Cold water for a spray hose has to pass through the upright splash panel of a kitchen machine. This fitting is the way through, and the hose pulls on it all day.

Distances are from the panel's front face:
- panel 1.2 mm stainless steel, with a 21.2 mm hole
- behind: an elbow, female G1/2, thread 12.5 mm deep, its mouth 37 mm back on the same axis, made up with a thread sealant for drinking water
- in front: a hose nut, female G1/2, thread 11 mm deep, sealing on a flat washer
- pressure 4 bar, drinking water; free passage at least 10 mm

The fitting must not turn when the hose is tightened. No water may get behind the panel round it. The front is in sight and is wiped daily. Make 400 a year.

Two G1/2 threads on one axis and a seal at the panel make this a turned part. Stainless 304 suits drinking water and welds to the panel, and the weld both seals the hole and stops rotation.

A 36 x 3 mm flange lies on the panel's front and laps the hole by about 7 mm all round. The tail reaches 49 mm back, which puts 12 mm of thread into the elbow. Both threads there are parallel, so it is the sealant that makes this joint tight. In front, 12 mm of thread takes the 11 mm nut, and the flat end bears on its washer.

Behind each thread is a relief 4 mm long and 18 mm in diameter, just below the thread's root, so the tool runs out cleanly and the nut can go fully home. The bore is 12 mm. The wall at a relief is then 3 mm, and 4 bar stresses it by only 0.4 x 6 / 3 = 0.8 MPa. The outside is polished.

The part in build123d (millimetres):

```python
"""Water union. G1/2 at both ends; its flange is welded to the backsplash."""

from build123d import *

G_HALF = 20.955
UNION_FLANGE, UNION_THREAD, UNION_RELIEF, UNION_BORE, UNION_TAIL = (36, 3), 12, (18, 4), 12, 49


def half_section(*corners):
    """Half section of a turned piece about z, from corners (diameter, z) or (diameter, z, chamfer)."""
    p, line = [Vector(c[0] / 2, 0, c[1]) for c in corners], []
    for k, c in enumerate(corners):
        line += [p[k] + (p[n % len(p)] - p[k]).normalized() * c[2] for n in (k - 1, k + 1)] if len(c) > 2 else [p[k]]
    return Face(Wire.make_polygon(line))


(d, t), (relief_d, relief), tail = UNION_FLANGE, UNION_RELIEF, -UNION_TAIL
nose = t + relief + UNION_THREAD
with BuildPart() as union:
    revolve(half_section((UNION_BORE, tail), (G_HALF, tail, 1.2), (G_HALF, tail + UNION_THREAD), (relief_d, tail + UNION_THREAD), (relief_d, tail + UNION_THREAD + relief),
                         (G_HALF, tail + UNION_THREAD + relief), (G_HALF, 0), (d, 0), (d, t, 0.8), (relief_d, t), (relief_d, t + relief), (G_HALF, t + relief),
                         (G_HALF, nose, 1.2), (UNION_BORE, nose)), Axis.Z)

result = union.part
```
